The pallet carrier of a warehouse robot is built on a flat steel plate, 5 mm thick and 420 mm wide, which sticks out 235 mm behind the robot's body. That overhang needs a skirt underneath, to stiffen its free edges and to take knocks from trolleys.

Datum: the plate's underside for height, its centre line, and the rearmost point of the body for length. The plate ends at 235 with 5 mm corner radii. A window in its middle, 150 mm wide, starts ahead of the body's end and runs to 185. When the lift is parked, the underside is 170 mm above the floor and the body's top lies close below it, so anything that hangs down must stay 25 mm behind the body to spare fingers. Pallet loads go into rails above the plate and don't pass through the skirt.

It works indoors from -25 to +40 °C. Yearly need: 300.

A flat plate bends easily because all its material lies in one plane; the cure is an upright edge. Beside its window the 5 mm plate has 270 mm of width left, and alone a second moment of only 270 x 5³/12 = 2,800 mm⁴. One 3 mm wall, 55 mm deep, has 3 x 55³/12 = 41,600, and there are two.

So the skirt is a single strip of 3 mm S235, laser-cut and bent twice into a U. The two bends tie the side walls together at the back, where trolleys hit, and leave rounded corners. The inside radius equals the sheet thickness.

The side walls begin 25 mm behind the body, which keeps the finger gap as the carrier comes down. The outer faces stand 4 mm inside the plate's edge, leaving a ledge for a fillet weld, so the plate's edge meets a knock first. Parked, the skirt's lower edge is 115 mm above the floor.

The model, in build123d:

```python
"""Carrier tail: the skirt under the plate's overhang, with the lift parked.

The origin lies on the floor under the robot's middle, and +y points to the rear:
the body ends at y = 675, and the plate's underside is at z = 170.
"""

from build123d import *

HEIGHT = 170
CARRIER_X = 210
CARRIER_TAIL = 910
TAIL_Y, TAIL_Z = 700, 115
GUARD_T = 3


def outline(corners):
    """A polygon; a corner (x, y, r) is rounded."""
    with BuildSketch() as sketch:
        Polygon(*[c[:2] for c in corners], align=None)
        for x, y, r in [c for c in corners if len(c) == 3]:
            fillet(sketch.vertices().sort_by_distance((x, y, 0))[0], r)
    return sketch.sketch


def bent_section(path, t):
    """The section of a sheet that lies left of path, bent at a radius of one thickness."""
    points = [Vector(*p) for p in path]
    normals = [Vector(0, 0, 1).cross(b - a).normalized() for a, b in zip(points, points[1:])]
    near, far = [path[0]], [tuple(points[0] + normals[0] * t)[:2]]
    for point, before, after in zip(points[1:], normals, normals[1:]):
        turns_left = before.cross(after).Z > 0
        across = point + (before + after) * (t / (1 + before.dot(after)))
        near.append((point.X, point.Y, 2 * t if turns_left else t))
        far.append((across.X, across.Y, t if turns_left else 2 * t))
    return outline([*near, path[-1], tuple(points[-1] + normals[-1] * t)[:2], *reversed(far)])


with BuildPart() as part:
    x, y = CARRIER_X - 4, CARRIER_TAIL - 4
    extrude(Plane.XY.offset(TAIL_Z) * bent_section([(x, TAIL_Y), (x, y), (-x, y), (-x, TAIL_Y)], GUARD_T), HEIGHT - TAIL_Z)

result = part.part
```
